A steering gear and pinion hang under a carrier plate, just above a dusty floor. They need an enclosure that keeps grease in and grit out. Depths count down from the plate's underside.

- Gear: 124 mm over its teeth, 17 to 32 mm down. Pinion: 40 mm over its teeth, 78 mm beside it, at the same depth.
- Above the gear lies a bearing, 120 mm across and 15 mm deep.
- An 80 mm flange turns with the gear and leaves downward from its underside.
- The whole passes through a chassis opening of radius 76 mm round the gear and 34 mm round the pinion. The chassis top lies 17 mm down at rest; the carrier rises 10 mm and drops 8 mm.
- A felt strip, 10 mm high, lines the top of that opening and must keep touching the enclosure.
- The tyre runs 47 mm down.
- 400 a year.

The shape follows the two gears: a drop-shaped cup, 67 and 25 in outside radius at the rim, which leaves about 2 round the teeth. It is 37.5 deep, so the chassis felt still bears on its side when the carrier is fully up.

At 400 a year, one moulding is better than a welded cup with seams to keep grease-tight. The cup opens toward the plate and has no undercuts, so a plain two-plate tool makes it. Draft is only 1°, since the felt has to follow the side: over 28 of height the wall moves in by 0.5.

Glass-filled PA6 resists grease and is stiff enough at 2.5 wall. The floor has an 83 hole for the turning flange and a land for a felt ring against the gear. Four ears, 3 thick, sit at the rim, where their screw heads stay above the chassis at full drop.

The model, in CadQuery:

```python
"""Gear case.

The origin lies on the gear's axis, at the underside of the case's floor; z points up and the pinion lies toward +y.
The carrier plate's underside is at z = CASE_H = 37.5, so a depth in the brief is 37.5 - z.
GEAR_Z, SLEW_Z, MODULE_Z and CASE_Z are heights above the ground.
"""

import math
import cadquery as cq

CLEAR = {3: 3.4, 4: 4.5, 5: 5.5, 6: 6.6, 8: 9, 10: 11, 12: 13.5}
LEG_FLANGE_D = 80
MODULE = 2
GEAR_TEETH = 60
PINION_TEETH = 18
GEAR_Z = 165
GEAR_FACE = 15
GEAR_DISTANCE = MODULE * (GEAR_TEETH + PINION_TEETH) / 2
GEAR_HUB_H = 2
SLEW_H = 15
SLEW_Z = GEAR_Z + GEAR_FACE + GEAR_HUB_H
MODULE_Z = SLEW_Z + SLEW_H
CASE_R, CASE_WALL, CASE_EAR, CASE_SCREWS = (67, 25), 2.5, 3, [(-62, -42), (62, -42), (-54, 60), (54, 60)]  # grease case round gear and pinion
CASE_FELT = (86, 100, 3)
CASE_DRAFT = 1
CASE_CORNER = 1.5
CASE_Z = GEAR_Z - CASE_FELT[2] - CASE_WALL
DOWN = (0, 0, -1)
LEFT = (-1, 0, 0)


def polar(r, angle, x=0, y=0):
    return (x + r * math.cos(math.radians(angle)), y + r * math.sin(math.radians(angle)))


def teardrop(plane, r1, r2, distance):
    """The outline round a circle at the origin and a smaller one on +y."""
    lean = math.degrees(math.acos((r1 - r2) / distance))
    return (
        cq.Workplane(plane)
        .moveTo(*polar(r1, 90 + lean))
        .threePointArc((0, -r1), polar(r1, 90 - lean))
        .lineTo(*polar(r2, 90 - lean, 0, distance))
        .threePointArc((0, distance + r2), polar(r2, 90 + lean, 0, distance))
        .close()
    )


CASE_H = MODULE_Z - CASE_Z


def case_cup(inset, radius):
    """The case's outside, or its hollow; it narrows from the rim to the floor."""
    rim = cq.Plane(origin=(0, 0, CASE_H), xDir=LEFT, normal=DOWN)
    return (
        teardrop(rim, CASE_R[0] - inset, CASE_R[1] - inset, GEAR_DISTANCE)
        .extrude(CASE_H - inset, taper=CASE_DRAFT)
        .faces("<Z")
        .edges()
        .fillet(radius)
    )


def case_outside():
    ears = cq.Workplane("XY", origin=(0, 0, CASE_H - CASE_EAR))
    return (
        case_cup(0, CASE_CORNER + CASE_WALL)
        .union(ears.pushPoints(CASE_SCREWS[:2]).circle(22 / 2).extrude(CASE_EAR))
        .union(ears.pushPoints(CASE_SCREWS[2:]).circle(26 / 2).extrude(CASE_EAR))
    )


def make_gear_case():
    # rides with the carrier plate, a third full of grease
    return (
        case_outside()
        .cut(case_cup(CASE_WALL, CASE_CORNER))
        .copyWorkplane(cq.Workplane("XY"))
        .circle((LEG_FLANGE_D + 3) / 2)
        .cutBlind(CASE_WALL)
        .copyWorkplane(cq.Workplane("XY", origin=(0, 0, CASE_H - CASE_EAR)))
        .pushPoints(CASE_SCREWS)
        .circle(CLEAR[4] / 2)
        .cutBlind(CASE_EAR)
    )


result = make_gear_case()
```
